- Task: hold a drone's folding arm at both ends of its swing, and let go when the arm is pushed hard.
- It sits inside the arm's round nylon root, bore 7.0 mm, around a 3.4 mm journal, and must turn with the arm while free to slide along the axis.
- The root has three inward keys reaching in to radius 2.7 mm: one 76° wide, and two of 1.0 mm at 120° either side of its middle.
- A coil spring, 5 mm outside and 3.6 mm inside, pushes it down with 14.6 N, rising by 15.4 N per mm.
- Below is the fixed ABS ear's flat top, 0.1 mm under the root's foot; it will be notched to suit this part.
- Swing, between fixed stops: 90° on two arms, 106° on the other two.
- Release torque wanted: 115 to 170 N mm.
- 400,000 a year; greased, dry surroundings.

Sliding under load against nylon keys and an ABS ear points to acetal, moulded. The disc is 6.8 mm across and 0.9 mm thick, with 0.06 mm of play at the keys. The wide key allows only one angle, so the teeth match the notches.

I put three teeth underneath, 120° apart. Both swings are close to that pitch, so one notch, widened by 30° or 14°, can take one tooth with the arm open and its neighbour with the arm folded.

The teeth are 0.55 mm high with 45° flanks. Riding out lifts the disc 0.45 mm and raises the spring to about 21.5 N. With friction of 0.2 the flanks alone give 2.7 x 21.5 x 1.5 = 87 N mm; friction at keys and pivot should bring it to about 130, to be tested. The teeth stay on the flanks at rest, so the arm is always pressed against its stop.

The part in build123d (millimetres):

```python
"""Detent cam, drawn where it sits at rest: the root's foot is at z = 10.6, the ear's top at 10.5, and the wide key's middle lies toward +x."""

import math
from functools import cache
from build123d import *

GAP = 0.1  # between the disc's bore and the journal, all round
ARM_Z = 10.6
JOURNAL_D = 3.4
CAM_R, CAM_T, CAM_PLAY = 3.4, 0.9, 0.06
TOOTH_ANGLES, TOOTH_H, TOOTH_TIP, TOOTH_FLANK, TOOTH_R = (60, 180, 300), 0.55, 16, 45, 2.7  # from the wide key's middle; the tip in degrees; the flank at this radius
LINER_SPAN = 76  # of the wide key, in degrees
KEYS, KEY_R = [(120, 1.0), (240, 1.0)], 2.7  # the two narrow keys: angle from the wide key's middle and width; inner radius of all three
SPRING_Z = ARM_Z + CAM_T
UP = (0, 0, 1)


def polar(r, angle, about=(0, 0)):
    return about[0] + r * math.cos(math.radians(angle)), about[1] + r * math.sin(math.radians(angle))


def rect(x0, x1, y0, y1):
    (x0, x1), (y0, y1) = sorted((x0, x1)), sorted((y0, y1))
    return [(x0, y0), (x1, y0), (x1, y1), (x0, y1)]


def inset(points, by):
    """A counter-clockwise outline, moved inward."""
    corners, moved = [Vector(*p) for p in points], []
    for before, here, after in zip(corners[-1:] + corners, corners, corners[1:] + corners):
        a, b = (Vector(UP).cross(way).normalized() for way in (here - before, after - here))
        moved.append(tuple(here + (a + b) * (by / (1 + a.dot(b))))[:2])
    return moved


def plan(points, z=0.0, radius=0.0):
    """A level face. radius: one for all corners, or one for each."""
    face = Face(Wire.make_polygon([(x, y, z) for x, y in points]))
    for corner, r in zip(points, radius if isinstance(radius, list) else [radius] * len(points)):
        if r:
            face = face.fillet_2d(r, [face.vertices().sort_by_distance((*corner, z))[0]])
    return face


def prism(points, z0, z1, draft=0.0, radius=0.0):
    """An outline drawn from z0 to z1; with draft it narrows toward z1."""
    if not draft:
        return Solid.extrude(plan(points, z0, radius), (0, 0, z1 - z0))
    far = inset(points, abs(z1 - z0) * math.tan(math.radians(draft)))
    return Solid.make_loft([plan(points, z0, radius).outer_wire(), plan(far, z1, radius).outer_wire()], ruled=True)


def ring_part(at, r0, r1, a0, a1, z):
    """The outline of part of a ring, counter-clockwise between two angles."""
    inner, outer = ([(*polar(r, a, at), z) for a in (a0, (a0 + a1) / 2, a1)] for r in (r0, r1))
    return Wire([Edge.make_three_point_arc(*outer), Edge.make_line(outer[2], inner[2]),
                 Edge.make_three_point_arc(*inner[::-1]), Edge.make_line(inner[0], outer[0])])


def sector(at, r0, r1, angles, z0, z1, draft=0.0):
    """Part of a ring, drawn from z0 to z1; with draft it narrows toward z1."""
    less = abs(z1 - z0) * math.tan(math.radians(draft))
    turn = math.degrees(less / r0)
    return Solid.make_loft([ring_part(at, r0, r1, *angles, z0), ring_part(at, r0 + less, r1 - less, angles[0] + turn, angles[1] - turn, z1)], ruled=True)


def turned(profile):
    """A half section (r, z), revolved about z."""
    return Solid.revolve(Face(Wire.make_polygon([(r, 0, z) for r, z in profile])), 360, Axis.Z)


def cam_lobe(r0, r1, angles, top):
    """A tooth of the cam, or a notch for it, that hangs from a level. angles: where the tooth's middle may lie."""
    spread = math.degrees(1 / math.tan(math.radians(TOOTH_FLANK)) / TOOTH_R)  # a millimetre of height
    outlines = []
    for z in (top, top - TOOTH_H):
        half = TOOTH_TIP / 2 + spread * (z - ARM_Z + TOOTH_H)
        outlines.append(ring_part((0, 0), r0, r1, angles[0] - half, angles[1] + half, z))
    return Solid.make_loft(outlines, ruled=True)


@cache
def make_detent_cam():
    # Slides on the root's three keys; its teeth ride from notch to notch on the ear
    bore, half = JOURNAL_D / 2 + GAP, LINER_SPAN / 2 + math.degrees(CAM_PLAY / KEY_R)
    with BuildPart() as cam:
        add(turned([(bore, ARM_Z), (CAM_R, ARM_Z), (CAM_R, SPRING_Z - 0.2), (CAM_R - 0.2, SPRING_Z), (bore, SPRING_Z)]))
        for angle in TOOTH_ANGLES:
            add(cam_lobe(bore + 0.1, CAM_R - 0.02, (angle, angle), ARM_Z))
        add(sector((0, 0), KEY_R - CAM_PLAY, 4, (-half, half), ARM_Z, SPRING_Z), mode=Mode.SUBTRACT)
        for angle, width in KEYS:
            add(prism(rect(KEY_R - CAM_PLAY, 4, -width / 2 - CAM_PLAY, width / 2 + CAM_PLAY), ARM_Z, SPRING_Z).rotate(Axis.Z, angle), mode=Mode.SUBTRACT)
    return cam.part


result = make_detent_cam()
```
